- Turns a picking hand's finger cradle 16° each way from a small motor.
- Datum: the roll axis and the outer face of the cheek beside it.
- Cradle shaft: 4.02 mm in diameter, from 0.4 to 4.4 mm outside that face. It has a flat 0.3 mm deep, facing away from the motor.
- Motor pinion: brass C360, 18 teeth, module 0.5, 4.2 mm face width, from 0.2 to 4.4 mm outside that face, 32 mm from the roll axis.
- Torque at the cradle: 0.8 N m rated, 1.2 N m peak.
- The drive finds its zero by running gently against stops, so it must not slip on the shaft.
- Sheltered by a cover, in humid air, with little lubrication.
- Annual quantity: 5.

A 32 mm centre distance leaves 32 − 4.5 = 27.5 mm for the pitch radius, which is 110 teeth at module 0.5. Only 16° each way is used, so I keep a fan of 22° each way and cut away the rest. The spare 6° is nearly two tooth pitches, and keeps the mesh full at both ends.

Brass C360 cuts cleanly, and runs well with little grease against steel. The brief's pinion is brass too, and two like brasses scuff and wear when grease is short. I therefore ask the pinion's designer to make it of stainless steel 303 instead, with the same 18 teeth and 4.2 mm face width. The pinion must change before the pair is made. The sector stays brass, and its teeth fit that pinion unchanged. The blank is milled from plate, 4 mm thick, and its bore reamed. The teeth are then cut with the bore as reference, so they run true to the shaft.

Peak tooth force is 1.2 / 0.0275 = 44 N, or about 50 MPa at the tooth root.

The 4 mm bore presses onto the shaft with 0.02 mm interference. An M2 set screw in the small hub bears on the flat as a second hold. Its grip at peak torque is to be tested.

CAD program (CadQuery, mm):

```python
"""Roll sector. Its origin lies on the roll axis, 0.4 mm outside the cheek's outer face, and z points away from the cheek."""

import math
import cadquery as cq

SECTOR_BORE = 4
FINE_MODULE = 0.5
SECTOR_TEETH = 110
SECTOR_X = (34.4, 38.4)
SECTOR_SPAN = 22


def gear_corners(module, teeth, backlash, numbers):
    """Involute teeth of 20 degrees; tooth 0 points along x."""
    pitch = module * teeth / 2
    base, root, tip = pitch * math.cos(math.radians(20)), pitch - 1.25 * module, pitch + module
    rolled = lambda r: math.tan(a := math.acos(min(base / r, 1))) - a
    radii = sorted({root, *[max(base, root) + (tip - max(base, root)) * k / 3 for k in range(4)]})
    flank = [(r, (math.pi * module - 2 * backlash) / (4 * pitch) + rolled(pitch) - rolled(r)) for r in radii]
    corners = [(r, 2 * math.pi * n / teeth + s * a) for n in numbers for s, side in ((-1, flank), (1, flank[::-1])) for r, a in side]
    return [(r * math.cos(a), r * math.sin(a)) for r, a in corners]


FINE_BACKLASH = 0.04


def sector_blank(r, thickness):
    """A hub and a fan whose middle tooth gap faces the pinion."""
    middle = 180 / SECTOR_TEETH
    polar = lambda d, a: (d * math.cos(math.radians(middle + a)), d * math.sin(math.radians(middle + a)))
    rim = lambda a: polar(r, a)
    hub = lambda a: polar(5.5, a)
    return (
        cq.Workplane("XY")
        .moveTo(*rim(-SECTOR_SPAN))
        .threePointArc(rim(0), rim(SECTOR_SPAN))
        .lineTo(*hub(100))
        .threePointArc(hub(180), hub(260))
        .close()
        .extrude(thickness)
    )


t = SECTOR_X[1] - SECTOR_X[0]
teeth = (
    cq.Workplane("XY")
    .polyline([*gear_corners(FINE_MODULE, SECTOR_TEETH, FINE_BACKLASH, range(-9, 11)), (-10, 20), (-10, -20)])
    .close()
    .extrude(t)
)
bore = cq.Workplane("XY").circle(SECTOR_BORE / 2).extrude(t)
cross_hole = cq.Workplane("YZ", origin=(0, 0, t / 2)).circle(1).extrude(-6)

result = (
    sector_blank(FINE_MODULE * (SECTOR_TEETH / 2 + 1) + 0.01, t)
    .intersect(teeth)
    .cut(bore)
    .cut(cross_hole)
)
```
